- Friction ring for a motor's holding brake; one is bonded to each side of a steel disc.
- The disc is 70 mm across and has a hexagonal hole 36.12 mm across flats.
- On one side it meets a steel plate of 46 mm bore and 72 mm outside. On the other it meets a plate of 35 mm bore, notched from the rim inward to radius 35.8.
- Springs clamp the disc with 606 N. The two rings together must hold 10 N m at the lowest friction of the material.
- Room for each ring: 2 mm thick at most. The brake's stroke is only 0.2 mm, so thickness must be even.
- Housing at up to 110 °C, disc at up to 4,500 rpm when released.
- 8,000 a year.

A fibre-filled phenolic, of the bakelite family, keeps its friction at 110 °C; I count on 0.35 normally and 0.28 at the least.

With fixed spring force, only the mean radius is left to win torque. The outside goes to the disc's full 70 mm, which also stays inside the notches. The bore is 52 mm, for a mean radius of 30.7 mm: 2 × 0.28 × 606 × 0.0307 = 10.4 N m. Opening the ring inward to the plate's 46 mm would add area but drop the radius to 29.4 mm and the torque to 9.98 N m, just too little. The pressure is a mild 606 / 1,725 = 0.35 MPa, so area is no concern.

The ring is pressed hot in a shut mould, then cut on both faces to 1.5 mm. Cutting takes off the resin skin, which would upset both friction and bonding, and makes the faces parallel.

The model, in CadQuery:

```python
"""Brake lining."""

import cadquery as cq

DISC_D = 70
LINING_ID = 52
LINING_T = 1.5


result = cq.Workplane("XY").circle(DISC_D / 2).circle(LINING_ID / 2).extrude(LINING_T)
```
